- Lays shielding gas over a laser weld from the side. The stream should be soft, since a hard jet draws in air and disturbs the pool.
- Datum: a point on the nozzle's axis 113 mm from the weld pool.
- It is gripped in a Ø12.1 hole that runs from 14 mm behind the datum to 8 mm ahead of it. A set screw presses on it there, and it must slide for adjustment.
- Gas comes through a push-in hose fitting with a male M5 thread, 4 mm long, on the rear end. The fitting must stand clear of the clamp.
- Keep the outlet between 35 and 60 mm from the pool, out of the way of the beam's own nozzle.
- Heat, spatter and reflected laser light.
- 300 a year.

To soften the stream, the bore widens after the inlet. Gas enters through 4.2 mm, the core size of the M5 thread, and then runs 64 mm through a 7 mm bore. Its speed drops to (4.2 / 7)² = 36%, and nine diameters of straight bore let it settle.

The body is 12 mm outside to slide in the clamp. It starts 22 mm behind the datum, so the fitting stands 8 mm clear of the clamp, and ends 68 mm ahead, 45 mm from the pool. The last 32 mm taper to 9 mm, leaving a 1 mm wall at the outlet.

Under the set screw the bore is still narrow, so the wall there is 3.9 mm and doesn't dent inward.

Copper takes the heat and reflected light, and spatter is easily knocked off it. The nozzle is turned in two chuckings and tapped on the mill.

CAD program (FreeCAD, mm):

```python
"""Gas nozzle."""

import FreeCAD as App
import Part
from FreeCAD import Vector

# Outside: chamfered rear end, cylindrical body, tapered tip
rear = Part.makeCone(5.5, 6, 0.5, Vector(0, 0, -22))
body = Part.makeCylinder(6, 57.5, Vector(0, 0, -21.5))
tip = Part.makeCone(6, 4.5, 32, Vector(0, 0, 36))
nozzle = rear.multiFuse([body, tip]).removeSplitter()

# Stepped bore, with an M5 thread at the rear drawn at its nominal diameter
thread = Part.makeCylinder(5 / 2, 6, Vector(0, 0, -22))
core = Part.makeCylinder(2.1, 26, Vector(0, 0, -22))
bore = Part.makeCylinder(3.5, 64, Vector(0, 0, 4))
nozzle = nozzle.cut(core).cut(bore).cut(thread).removeSplitter()

result = nozzle
Part.show(result)
```
